Three of the guide wheels that hold a tape winder's ring turn on fixed axles, 600 a year, each held between an aluminium housing and its cover. From the housing's rear face, the housing offers an 8 mm seat from 0.8 to 2.4 mm, where its floor lies; the wheel, with a 4 mm bore and an inner ring 6.3 mm across, runs from 2.725 to 9.075 mm; a glued sleeve of 4.1 mm bore fills the space up to the cover at 16.5 mm, which has a 3.02 mm seat 4.5 mm deep. The ring loads the wheel's vee with up to 118 N outward and 118 N along the axle, 7.1 mm from its axis, and the inner ring must not creep.

The load tilts the wheel as well as pushing it, so the axle is held at both ends. Bending beside the wheel is 118 × (4.3 + 7.1) × 12.35/16.65 = 1,000 N mm. On the 3.99 mm journal that gives 160 MPa, and stainless 303 yields at about 240 MPa.

Everything is turned from bar in one collet, so foot, journal and tip share an axis. Only the foot's face needs a second holding.

The foot is 8.02 mm, a press fit in its seat. A 5.5 mm shoulder carries the wheel's inner ring 0.325 mm off the floor and stays clear of the turning outer ring. The journal stops 0.5 mm short of the cover, so that the sleeve meets the cover first. The 3 mm tip enters the cover by 3.5 mm, and a 0.8 mm chamfer helps it find the seat.

CAD program (CadQuery, mm):

```python
"""Wheel axle."""

import cadquery as cq

SLIP = 0.02  # here the overlap of the foot's press fit
SHAFT_EDGE = 0.3
HOUSING_T = 16.5
GROOVE_FLOOR = 2.4
DOWEL_D = 3
AXLE_END = HOUSING_T + 3.5
TRACK_Z = 3.9
TRACK_T = 4
WHEEL_BORE = 4
WHEEL_W = 6.35
WHEEL_Z = TRACK_Z + (TRACK_T - WHEEL_W) / 2
AXLE_FOOT_D = 8
AXLE_FOOT_Z = 0.8
AXLE_LEAD_IN = 0.8
JOURNAL_D = WHEEL_BORE - 0.01
JOURNAL_SHORT = 0.5
SLEEVE_D = 5.5
TIP_D = DOWEL_D
WHEEL_AXLE = [(AXLE_FOOT_D + SLIP, GROOVE_FLOOR), (SLEEVE_D, WHEEL_Z), (JOURNAL_D, HOUSING_T - JOURNAL_SHORT), (TIP_D, AXLE_END)]  # pressed into the housing
start = AXLE_FOOT_Z

shaft = cq.Workplane("XY")
for d, end in WHEEL_AXLE:
    shaft = shaft.union(cq.Workplane("XY", origin=(0, 0, start)).circle(d / 2).extrude(end - start))
    start = end

result = (
    shaft
    .faces("<Z").edges().chamfer(SHAFT_EDGE)
    .faces(">Z").edges().chamfer(AXLE_LEAD_IN)
)
```
